- Holds a depth camera upright behind a window in a robot's chest, and keeps its aim over sills: 72 g, about 4 N at 5 g.
- Datum: the plane of four boss ends inside the chest shell, centred between them; z points back into the robot.
- Bosses: 6.5 mm diameter, cored for 2.9 mm screws, 58 mm apart across and 44 mm up.
- Camera: 25 wide, 25 deep, 90 mm tall. Its back lies at z 16 and has two M3 threads, 5 mm deep, 45 mm apart on the upright centre line.
- The camera's lower end carries its cable socket and stays open.
- It gives off 2 W in still air. 1,000 a year.

The camera's back lies 16 mm behind the bosses, so the bracket has to step back round it. A hat section does that in one piece: two flanges on the bosses, two walls, and a crown against the camera's back. I cut and bend it from 2 mm 5052-H32. Aluminium also draws some of the 2 W out of the camera, and at this volume a flat blank needs no tool of its own.

The walls stand 31 mm apart inside, 3 mm from the camera on each side, so its back edges clear the 2 mm bend radius and it seats flat. The bracket is 72 mm wide and 60 mm tall. That covers both screw patterns and leaves 15 mm of camera free at each end, so the socket at the lower one stays open. The holes are 3.3 mm at the bosses and 3.4 mm at the camera.

The model, in build123d:

```python
"""Camera bracket. From the ends of its bosses."""

import math
from build123d import *

LEFT = 1
RIGHT = -1
SIDES = (LEFT, RIGHT)
SCREW_WAY = 3.3
CAMERA_SIZE, CAMERA_Y, CAMERA_PITCH = (25, 25, 90), -84, 45
CAMERA_BRACKET, CAMERA_BOSSES, CAMERA_BOSS_Y = (72, 60), (58, 44), -100
THIN = 2
THICK = 3
BEND_RADIUS = {THIN: 2, THICK: 4}  # inside
CLEAR = {2.5: 2.9, 3: 3.4, 4: 4.5, 5: 5.5, 6: 6.6, 10: 10.5}  # ISO 273


def corners(wide, long, x=0, y=0):
    """The four corners of a rectangle about (x, y)."""
    return [(x + i * wide / 2, y + k * long / 2) for i in (1, -1) for k in (1, -1)]


def through_holes(plane, spots, d, deep=None):
    """Holes against the plane's normal: so deep, or through everything."""
    with Locations(plane), Locations(*spots):
        Hole(d / 2, deep)


def bent(path, t):
    """The section of a bent sheet along its middle line."""
    path = [Vector(p) for p in path]
    ways = [(b - a).normalized() for a, b in zip(path, path[1:])]
    lefts = [Vector(-way.Y, way.X) * t / 2 for way in ways]
    shifts = [lefts[0], *((a + b) / (1 + a.dot(b) / a.dot(a)) for a, b in zip(lefts, lefts[1:])), lefts[-1]]
    with BuildSketch() as section:
        Polygon(*(p - s for p, s in zip(path, shifts)), *(p + s for p, s in zip(path[::-1], shifts[::-1])), align=None)
        for p, shift, a, b in zip(path[1:], shifts[1:], ways, ways[1:]):
            inward = shift * math.copysign(1, a.cross(b).Z)
            fillet(section.vertices().sort_by_distance(p + inward)[0], BEND_RADIUS[t])
            fillet(section.vertices().sort_by_distance(p - inward)[0], BEND_RADIUS[t] + t)
    return section.sketch


def hat(span, long, flange, crown):
    """The middle line of a hat section: its walls are span apart, flange and crown are heights."""
    return [(-long / 2, flange), (-span / 2, flange), (-span / 2, crown), (span / 2, crown), (span / 2, flange), (long / 2, flange)]


long, high = CAMERA_BRACKET
with BuildPart() as bracket:
    with BuildSketch(Plane.XZ):
        add(bent(hat(CAMERA_SIZE[0] + 4 * THIN, long, THIN / 2, CAMERA_Y - CAMERA_BOSS_Y + THIN / 2), THIN))
    extrude(amount=high / 2, both=True)
    through_holes(Plane.XY, corners(*CAMERA_BOSSES), SCREW_WAY)
    through_holes(Plane.XY, [(0, s * CAMERA_PITCH / 2) for s in SIDES], CLEAR[3])

result = bracket.part
```
